The floor of a large gantry router rests on seven cross members, 495 mm apart, between two side frames whose inner faces are 2400 mm apart; 140 are needed a year. Each carries a 5 mm floor plate on its top, 210 mm above the ground, may reach at most 160 mm below that, and may sag 3 mm when a 500 kg pattern stands on it at mid-span. The finished frame, whose sides cover both ends of every member, goes through a stress-relief furnace.

The load is one heavy pattern at the middle of a 2400 mm span, so depth matters more than width. I take S235 tube, 120 mm high, 80 mm wide and 4 mm thick, sawn square to 2400 mm and welded in.

The bending moment is 4905 x 2400 / 4 = 2.9 kN m, which gives about 60 MPa. Taken as simply supported, the tube sags 2.3 mm; the welded ends reduce that. An 80 mm square tube of the same wall would sag about 6 mm.

The 80 mm top gives the floor plate a broad seat for its welds. Both ends are shut by the side frames, so an 8 mm hole in the underside lets the hot air out in the furnace. It sits underneath, where chips don't fall in.

The model, in CadQuery:

```python
"""Joist, drawn along z about its middle; y points up in the finished frame."""

import cadquery as cq

CLEAR_WIDTH = 2400
w, h, wall, r = 80, 120, 4, 8
HOLLOW_VENT = 8  # the shut tube breathes through this hole during stress relief

length = CLEAR_WIDTH

bore = (
    cq.Workplane("XY")
    .box(w - 2 * wall, h - 2 * wall, length)
    .edges("|Z")
    .fillet(r - wall)
)
vent = (
    cq.Workplane("XZ", origin=(0, -h / 2, 0))  # underneath
    .circle(HOLLOW_VENT / 2)
    .extrude(-wall)
)
bar = (
    cq.Workplane("XY")
    .box(w, h, length)
    .edges("|Z")
    .fillet(r)
    .cut(bore)
    .cut(vent)
)

result = bar
```
